- Carries the clear tub of a gel electrophoresis unit; users pull it forward to undock.
- Millimetres: x from the middle, y forward from the supply's wall, z from the bench.
- Tub: x ±110.5, y 9.2 to 141.8 at its rim, z 54; tapers 1° down to z 3.
- Fixed light plate: x ±59.8, y to 139, z 3 to 18.5, on feet. The jacket slides over it from the front.
- Two electrode carriers stand at z 54, out to x ±123.5. At x ±116.5 each has a peg, 6 x 1.6, at y 41, and a sprung hook, 6 wide, at y 29 to 32.5. The hook grips at z 51.4 and ends at z 46.
- Lid: stands at z 54, x ±121.5, y 53 to 133. Its slots, 3.8 x 20.3, are centred at x ±116.5, y 59.
- Pull 20 N, halved between pegs; contents 0.45 litre.
- Buffer, dilute bleach.
- 3,000 yearly.

Tub, carriers, lid and hand all meet here, while a fixed plate has to pass underneath. A PC-ABS moulding with 2 mm walls does this, and all its openings lie along the mould's pull.

- **Way for the plate:** the rear wall is open for 168 and the floor is cut away in the middle. A closed rear wall would strike the plate.
- **Side decks:** they reach x ±124.5 to carry lid and carriers. They are 2.5 thick, so the hooks close under them with 0.1 to spare.
- **Peg slots:** 1.8 long for a 1.6 peg, so the carriers hardly shift in docking. Bearing stress is 10 N / (6 x 2.5) = 0.7 MPa.
- **Guard ribs:** one on each side of a hook, down to z 43. They end 3 below its tip and keep fingers off it.
- **Fins:** 3 x 20 and 23 high. Their ends taper by 3.5 over the top 10, which leads the lid's slots on.

Four skids, 1 high, run on the bench.

CAD program (CadQuery, mm):

```python
"""Jacket. Here y points to the rear, so the brief's y values are negative; x and z are as in the brief."""

import math
import cadquery as cq

WALL = 2.5
DRAFT = 1
PIN_X = 116.5
GEL_Y = -75.5
RIM_Z = 54
TANK_Z = 3
SKID_H = 1
TANK_X, TANK_Y, TANK_R, PLATFORM_X = 110.5, (-141.8, -9.2), 5.5, 62.5
JACKET_WALL, JACKET_PLAY, SIDE_DECK_X, SIDE_DECK_R, JACKET_GAP = 2, 0.2, 124.5, 13, 84
FLOOR_OPENINGS = [(99, (-113, -39)), (90, (-129, -39)), (PLATFORM_X + 1, (-140, -39))]
SKIDS = [(x, y) for x in (-100, 100) for y in (-128, -24)]
FIN_T, FIN_Y, FIN_Z, FIN_TAPER = 3, (-69, -49), 77, 3.5
CUP_Y = -42
CUP_WALL = 2
CATCH_W = 6
CATCH_Y = -31.6
GUARD_X, GUARD_Y, GUARD_T, GUARD_Z = 122, (-35.5, -25), 1.5, 43  # ribs keep fingers off the catch
PEG_Y = (CUP_Y + 0.2, CUP_Y + CUP_WALL - 0.2)
PEG_PLAY = 0.1
LID_Z = 67


def lean(height, draft=DRAFT):
    return abs(height) * math.tan(math.radians(draft))


def span(half, about=0):
    return about - half, about + half


def inset(pair, by):
    return pair[0] + by, pair[1] - by


def outline(xs, ys, r=0):
    """A rectangle with one corner radius, or with (front, rear) radii."""
    sketch = cq.Sketch().rect(xs[1] - xs[0], ys[1] - ys[0])
    for end, radius in zip(("<Y", ">Y"), r if isinstance(r, tuple) else (r, r)):
        if radius:
            sketch = sketch.reset().vertices(end).fillet(radius).reset()
    return sketch


def block(xs, ys, zs, r=0, draft=DRAFT):
    """An outline at zs[0], extruded to zs[1]: it narrows by the draft."""
    prism = (
        cq.Workplane("XY", origin=(sum(xs) / 2, sum(ys) / 2, 0))
        .placeSketch(outline(xs, ys, r))
        .extrude(abs(zs[1] - zs[0]), taper=draft)
    )
    if zs[1] < zs[0]:
        prism = prism.mirror("XY")
    return prism.translate((0, 0, zs[0]))


def both(shape):
    return shape.mirror("YZ", union=True)


# Fin: its ends slope in towards the top, from the lid's height up
fin_mid = sum(FIN_Y) / 2
fin_top = (FIN_Y[1] - FIN_Y[0]) / 2 - lean(FIN_Z - RIM_Z) - FIN_TAPER
slope_y = FIN_TAPER + (FIN_Z - LID_Z) * math.sin(math.radians(DRAFT))
slope_z = (FIN_Z - LID_Z) * math.cos(math.radians(DRAFT))
low_y, low_z = fin_top + 3 * slope_y, FIN_Z - 3 * slope_z
high_y, high_z = fin_top - slope_y, FIN_Z + slope_z
wedge = (
    cq.Workplane("YZ", origin=(PIN_X, 0, 0))
    .polyline([
        (fin_mid - low_y, low_z),
        (fin_mid + low_y, low_z),
        (fin_mid + high_y, high_z),
        (fin_mid - high_y, high_z),
    ])
    .close()
    .extrude(FIN_T, both=True)
)
fin = (
    block(span(FIN_T / 2, PIN_X), FIN_Y, (RIM_Z, FIN_Z))
    .intersect(wedge)
    .edges("|X and (not <Z)")
    .fillet(3)
    .faces("<X or >X")
    .edges("not <Z")
    .fillet(0.8)
)

# Outer form: tub, side decks, guard ribs and skids
out = JACKET_PLAY + JACKET_WALL
jacket = block(span(TANK_X + out), inset(TANK_Y, -out), (RIM_Z, SKID_H), TANK_R + out)
jacket = jacket.union(
    block(span(SIDE_DECK_X), inset(TANK_Y, -out), (RIM_Z, RIM_Z - WALL), (SIDE_DECK_R, 3))
)
for y in GUARD_Y:
    jacket = jacket.union(both(block((TANK_X, GUARD_X), span(GUARD_T / 2, y), (RIM_Z - WALL, GUARD_Z))))
for x, y in SKIDS:
    jacket = jacket.union(block(span(0.6, x), span(8, y), (SKID_H, 0), draft=5))

# Room for the tank, and the gap in the rear wall, which widens upwards
jacket = jacket.cut(
    block(span(TANK_X + JACKET_PLAY), inset(TANK_Y, -JACKET_PLAY), (RIM_Z, TANK_Z), TANK_R + JACKET_PLAY)
)
gap_lean = lean(RIM_Z - SKID_H)
jacket = jacket.cut(
    block(span(JACKET_GAP + gap_lean), inset((GEL_Y, 0), -gap_lean), (RIM_Z, SKID_H))
)
for half, ys in FLOOR_OPENINGS:
    jacket = jacket.cut(block(span(half), ys, (0, TANK_Z), 3, draft=0))

# Slots for the catches and pegs
for ys in ((CATCH_Y - 0.1, CATCH_Y + 4.5), inset(PEG_Y, -PEG_PLAY)):
    jacket = jacket.cut(both(block(span(CATCH_W / 2 + 0.3, PIN_X), ys, (RIM_Z, RIM_Z - WALL))))
jacket = jacket.union(both(fin))

result = jacket
```
